Please design the former for a brake magnet's coil. It carries 1,000 turns of enamelled wire, 0.28 mm bare and about 0.31 mm over the enamel, and insulates them from the steel round them.

It drops into a ring-shaped recess that is 32 mm inside, 50 mm outside and 17 mm deep, measured from the recess's floor. Resin is then poured over it and needs at least 0.5 mm below the mouth. Nothing may stand out of the recess, because the armature closes on that face.

The coil runs on 24 V and gives off 16 W, and the winding can reach 140 °C. The former must not collapse under the wire's tension. Annual need: 6,000.

Wire space is what counts here, so the walls are as thin as moulding allows me: 0.9 mm at the cheeks' edges, growing by 0.2 mm toward the root. PPS with 40 % glass stays stiff at 140 °C and holds such walls against the wire's pull.

The former is 32.2 mm inside and 49.8 mm outside, which leaves 0.1 mm all round in the recess. At 16 mm long it leaves 1 mm for resin.

Between the cheeks there is about 14 mm, or 45 turns a layer. A thousand turns make 23 layers, roughly 7.1 mm if they lie square on each other and less when they nest. The room from root to rim is 7.7 mm.

Two slides form the wire's room, and the mould's halves form the ends and the bore, which widens by 0.2 mm a side for release. A flat on the rim, 0.5 mm deep, keeps the gate's scar inside the outline.

The part in FreeCAD (millimetres):

```python
"""Brake bobbin."""

import FreeCAD as App
import Part
from FreeCAD import Vector

GATE_FLAT = 0.5  # mouldings: the gate's scar lies below the rim
WINDOW_ID = 32
WINDOW_OD = 50
BOBBIN_WALL = 0.9
BOBBIN_L = 16
BOBBIN_PLAY = 0.1
BOBBIN_TAPER = 0.2


def section(points):
    """The half section of a round piece through (r, z), to be revolved."""
    corners = [Vector(r, 0, z) for r, z in points]
    return Part.Face(Part.makePolygon(corners + corners[:1]))


BOBBIN_ID, BOBBIN_OD = WINDOW_ID + 2 * BOBBIN_PLAY, WINDOW_OD - 2 * BOBBIN_PLAY


def winding_room(outer_d):
    root = BOBBIN_ID / 2 + BOBBIN_WALL + BOBBIN_TAPER
    cheek = BOBBIN_WALL + BOBBIN_TAPER * (BOBBIN_OD - outer_d) / (BOBBIN_OD - 2 * root)
    return section([(root, BOBBIN_WALL + BOBBIN_TAPER), (outer_d / 2, cheek), (outer_d / 2, BOBBIN_L - cheek), (root, BOBBIN_L - BOBBIN_WALL - BOBBIN_TAPER)])


bobbin = section([(BOBBIN_ID / 2, 0), (BOBBIN_OD / 2, 0), (BOBBIN_OD / 2, BOBBIN_L), (BOBBIN_ID / 2 + BOBBIN_TAPER, BOBBIN_L)]).revolve(Vector(0, 0, 0), Vector(0, 0, 1), 360)
bobbin = bobbin.cut(winding_room(BOBBIN_OD).revolve(Vector(0, 0, 0), Vector(0, 0, 1), 360))
bobbin = bobbin.cut(Part.makeBox(BOBBIN_OD, 2 * GATE_FLAT, BOBBIN_L + 2, Vector(-BOBBIN_OD / 2, BOBBIN_OD / 2 - GATE_FLAT, -1)))

result = bobbin
Part.show(result)
```
